A dark band runs round a delivery robot under its roof. Its sides have long openings, each to be closed by a dark glossy pane, through which the roof is also screwed down. Sizes lie in the band's wall, from the midpoint between two screws.

- Wall: 3 mm plastic, flat here, leaning 20 degrees. The pane goes behind it.
- Opening, at the wall's back: from 26.6 below to 5.3 above; 247 mm wide at the foot, 240 mm at the top.
- Screws: M4, 96 mm to each side, into blocks under the roof.
- Behind the wall there is flat room from 31.6 below, where the band's inner corner starts to curve, to 20 above. Lengthwise, a lamp lens starts 131 mm from the middle.
- A tug on the roof puts 25 N on each screw.
- Sun, rain, -20 to 40 °C.
- 400 a year.

Acrylic keeps its gloss in sunlight, and dark sheet needs no paint. The opening is flat, so a laser cuts the whole piece from 3 mm sheet, with clean edges and no tool to pay for. The cut leaves stress in the edges and holes, which glue or a cleaner can turn into cracks, so each pane is annealed for two hours at 80 °C before it is bonded.

At 260 x 44 mm the pane laps the opening by at least 4.9 mm all round. That lap is the bonding face which keeps rain out. The length stops just short of the neighbouring lens.

The two holes are 4.5 mm, so an M4 screw doesn't touch their sides; acrylic cracks from a loaded hole edge, and it also grows with heat. They lie 9.5 mm above the pane's middle and 12.5 mm from its top edge, which leaves 10 mm of material beyond each hole. The corners have 4 mm radii.

The part in FreeCAD (millimetres):

```python
"""Band window."""

import FreeCAD as App
import Part
from FreeCAD import Vector

WALL = 3
PANE_W = 244
PANE_SCREW_DX = 96
CLEARANCE = {3: 3.4, 4: 4.5, 5: 5.5, 6: 6.6, 8: 9}
HANDS = (-1, 1)  # left, right


def cut_holes(shape, t, *groups):
    """The shape, t thick, with holes cut from pairs of a diameter and its points."""
    for d, points in groups:
        for x, y in points:
            shape = shape.cut(Part.makeCylinder(d / 2, t + 2, Vector(x, y, -1)))
    return shape


PANE_H, PANE_RISE = 44, 9.5  # the pane's middle lies so far under its screws; it laps the sill by 4.9, and is bonded all round
w = PANE_W + 16
h = PANE_H
t = WALL
holes = [(CLEARANCE[4], [(hand * PANE_SCREW_DX, PANE_RISE) for hand in HANDS])]

pane = Part.makeBox(w, h, t, Vector(-w / 2, -h / 2, 0))
corners = [e for e in pane.Edges if abs(e.Vertexes[0].Z - e.Vertexes[-1].Z) > t / 2]
pane = pane.makeFillet(4, corners)
pane = cut_holes(pane, t, *holes)

result = pane
Part.show(result)
```
